Four corner posts carry the box of a hospital robot, 96 a year. One part should serve all four corners. Heights are from the top of the box's floor.

- Floor: 5 mm plate, one M5 screw from below into each post.
- Top plate: underside at 637.
- Rails across the robot meet the posts at 101 and 627. Rails along it meet them at 127, 287 and 447. Each has an M5 thread in its end and is 20 square.
- Door hinges at one rear corner: M4 studs through the post from the rear, at 202, 226, 502 and 526. At the other, studs of the rear panel at 226 and 526.
- Panels are screwed on with M4 at several heights, and the integrator will add devices later.
- No screw head may stand out: the front and rear panels lie on the posts' outer faces, and the side panels are only 6.5 away from them.
- A jolt puts 250 N on each post.

Panels at many heights, and devices not yet known, call for a post with a fixing anywhere along it. A 20 × 20 slotted aluminium profile gives that, except where the rails' screws cross its slots, and it needs only sawing to 637 mm, drilling and tapping. The panels' sliding nuts go in from the top, before the rails. Floor and top plate then close the slots' ends, so later devices need nuts that swing in from the front of the slot.

The rails' M5 screws go through the post from outside. Their 9 mm counterbores are 6 deep, so the heads pass the thin slot lips, bear on the solid core and stay below the face.

To make one part fit every corner, the rear posts are turned half round. The holes for the long rails then face outward by themselves. Those for the cross rails would face outward on one side only, so they are counterbored from both faces. The hinge holes are drilled in every post, though only the rear corners use them.

The profile's core hole is tapped M5, 15 deep, at the foot.

The part in FreeCAD (millimetres):

```python
"""Post."""

import FreeCAD as App
import Part
from FreeCAD import Vector

CLEAR = {3: 3.4, 4: 4.5, 5: 5.5, 6: 6.6, 8: 9.0}
PROFILE, SLOT, SLOT_LIP, SLOT_ROOM, SLOT_DEPTH, PROFILE_BORE = 20, 6, 1.8, 11, 6, 4.2  # 20 series
BOX_TOP = 857
TOP_T = 3
FRAME_TOP = BOX_TOP - TOP_T
FLOOR_Z, FLOOR_T = 212, 5
FLOOR_TOP = FLOOR_Z + FLOOR_T
RAIL_TAP = 15
POST_COUNTERBORE = 9
CROSS_RAIL_Z, SIDE_RAIL_Z = (318, FRAME_TOP - PROFILE / 2), (344, 504, 664)
HINGE_Z = (431, 731)
HINGE_ROWS = (-12, 12)


def drill(shape, d, depth, places):
    """Holes that go down from each place."""
    return shape.cut([Part.makeCylinder(d / 2, depth, point, -way) for point, way in places])


def at(x, y, z, way):
    """A place whose z axis points that way."""
    return Vector(x, y, z), Vector(*way)


def behind(places, t):
    """The same places on the far side of a wall t thick."""
    return [(point - way * t, -way) for point, way in places]


def profile(length):
    """20 x 20 with four 6 mm slots."""
    face, floor = PROFILE / 2, PROFILE / 2 - SLOT_DEPTH
    web = 1.1
    half = [(face, SLOT / 2), (face - SLOT_LIP, SLOT / 2), (face - SLOT_LIP, SLOT_ROOM / 2), (SLOT_ROOM / 2 + web, SLOT_ROOM / 2), (floor, floor - web)]
    points = [Vector(x, y, 0) for x, y in half + [(x, -y) for x, y in half[::-1]]]
    slot = Part.Face(Part.makePolygon(points + points[:1])).extrude(Vector(0, 0, length))

    bar = Part.makeBox(PROFILE, PROFILE, length, Vector(-face, -face, 0))
    bar = bar.makeFillet(1.5, [e for e in bar.Edges if e.BoundBox.ZLength > length / 2])
    slots = [slot.rotated(Vector(0, 0, 0), Vector(0, 0, 1), angle) for angle in (0, 90, 180, 270)]
    return bar.cut(slots + [Part.makeCylinder(PROFILE_BORE / 2, length)])


POST_STUD_Z = [z + row for z in HINGE_Z for row in HINGE_ROWS]

sides = [at(0, -PROFILE / 2, z - FLOOR_TOP, (0, -1, 0)) for z in SIDE_RAIL_Z]
crosses = [at(PROFILE / 2, 0, z - FLOOR_TOP, (1, 0, 0)) for z in CROSS_RAIL_Z]

post = profile(FRAME_TOP - FLOOR_TOP)
post = drill(post, CLEAR[5], PROFILE, sides + crosses)
post = drill(post, POST_COUNTERBORE, SLOT_DEPTH, sides + crosses + behind(crosses, PROFILE))  # the heads bear on the core
post = drill(post, CLEAR[4], PROFILE, [at(0, -PROFILE / 2, z - FLOOR_TOP, (0, -1, 0)) for z in POST_STUD_Z])
post = drill(post, 5, RAIL_TAP, [at(0, 0, 0, (0, 0, -1))])

result = post.removeSplitter()
Part.show(result)
```
